Give the battery on our small quadcopter something to sit on that stops it sliding under its strap. The pack weighs 60 g and presses with up to 3 N in a pull-out.

The pad goes on a flat laminate deck. From the craft's centre, with x toward the tail, the deck is at least 22 mm wide between x = −20 and x = 40, and widens to 28 mm at x = −10 and 31 mm at x = 13. Screw heads, 3.8 mm across and 2 mm high, stand on it at (−22.7, ±9) and (40.9, ±8), and the pack may lie over them. The strap passes through two openings, one each side of the middle line, from x = −4.3 to 17 and y = 2.8 to 11.1. These must stay free. It gets dew and dust, and nobody should need a tool to fit it. Mass 2.5 g at most, 500 a year.

Rubber sheet with an adhesive back grips the pack and presses on by hand. I make it 2 mm thick, level with the screw heads; a thinner pad would let the pack rock on them. The outline stops 0.6 mm short of the rear heads and further from the front ones.

The strap openings are cut right through, with more windows along the middle and near both ends to save weight. About 970 mm² of rubber remains, or roughly 2.2 g.

The upper face has a grid of square dimples, 0.9 mm wide and 0.3 mm deep at 1.5 mm pitch. The ribs between them run at 45° to the craft, so they cross a slide both lengthwise and sideways. A laser engraves the grid and then cuts windows and outline from the same sheet, which needs no die at 500 a year.

The model, in FreeCAD:

```python
"""Battery pad. Self-adhesive rubber sheet."""

import math
import FreeCAD as App
import Part
from FreeCAD import Vector

CORNER_R = 0.8  # least corner radius of the windows
FRONT_WINDOW = [(-15.8, 2.9, 1.2), (-12.1, 8.6, CORNER_R), (-2.3, 2.9, CORNER_R)]
STRAP_WINDOW = [(-4.3, 8.2, 1), (4.5, 8.9, 25), (12.1, 11.1, 2), (17, 7.4, 1.8), (10.8, 2.8, 3), (1.8, 2.8, 2)]
DIAMOND_WINDOW_HALF = [(13.1, 0, 1.3), (18, 3.5, 1.5), (29, 0, 1)]
REAR_WINDOW = [(23.6, 6.7, 1), (35.9, 6.7, 1.4), (35.9, 4, 1.5), (31.3, 1.6, 3)]
PAD_T = 2
PAD_HALF = [(-20.4, 0, 2), (-14.4, 12.6, 3), (-9.6, 14.2, 5), (-4.5, 12.9, 10), (3.5, 12.8, 14), (13.4, 16, 4.5), (19.6, 11.8, 2), (19.6, 7.2, 1.9),
            (23.8, 7.2, 1.9), (25, 10.7, 1.5), (36, 10.7, 1.5), (39.8, 5.2, 2.5), (37.2, 0, 4)]
GRID_PITCH, DIMPLE_W, DIMPLE_DEPTH = 1.5, 0.9, 0.3  # square dimples between raised ribs that run at 45 degrees


def outline(corners):
    """A face bounded by straight lines with a radius at each corner."""
    points = [Vector(x, y, 0) for x, y, _ in corners]
    arcs = []
    for i, (_, _, r) in enumerate(corners):
        p = points[i]
        back = (points[i - 1] - p).normalize()
        ahead = (points[(i + 1) % len(points)] - p).normalize()
        inward = (back + ahead).normalize()
        half_angle = back.getAngle(ahead) / 2
        setback = r / math.tan(half_angle)
        middle = p + inward * (r / math.sin(half_angle) - r)
        arcs.append((p + back * setback, middle, p + ahead * setback))
    edges = []
    for i, (start, middle, end) in enumerate(arcs):
        edges.append(Part.LineSegment(arcs[i - 1][2], start).toShape())
        edges.append(Part.Arc(start, middle, end).toShape())
    return Part.Face(Part.Wire(edges))


def flipped(corners):
    """The same corners on the other side of the middle line."""
    return [(x, -y, r) for x, y, r in reversed(corners)]


def whole(half):
    """A symmetric outline from its half; a point on the middle line with no radius is no corner."""
    corners = [c for c in half if c[1] or c[2]]
    return corners + flipped([c for c in corners if c[1]])


BATTERY_WINDOWS = [whole(DIAMOND_WINDOW_HALF)] + [side for w in (FRONT_WINDOW, STRAP_WINDOW, REAR_WINDOW) for side in (w, flipped(w))]


def pad_blank():
    up = Vector(0, 0, PAD_T)
    blank = outline(whole(PAD_HALF)).extrude(up)
    return blank.cut([outline(window).extrude(up) for window in BATTERY_WINDOWS])


def dimple_centres():
    """The grid of the pad's sheet, which runs out over the cut edges."""
    step = GRID_PITCH / math.sqrt(2)
    xs, ys = [x for x, _, _ in PAD_HALF], [y for _, y, _ in PAD_HALF]
    rows = round(max(ys) / step)
    return [(i * step, j * step) for j in range(-rows, rows + 1) for i in range(round(min(xs) / step), round(max(xs) / step) + 1) if (i + j) % 2 == 0]


dimple = Part.makeBox(DIMPLE_W, DIMPLE_W, 2 * DIMPLE_DEPTH, Vector(-DIMPLE_W / 2, -DIMPLE_W / 2, -DIMPLE_DEPTH))
dimple.rotate(Vector(0, 0, 0), Vector(0, 0, 1), 45)
dimples = Part.makeCompound([dimple.translated(Vector(x, y, PAD_T)) for x, y in dimple_centres()])

result = pad_blank().cut(dimples)
Part.show(result)
```
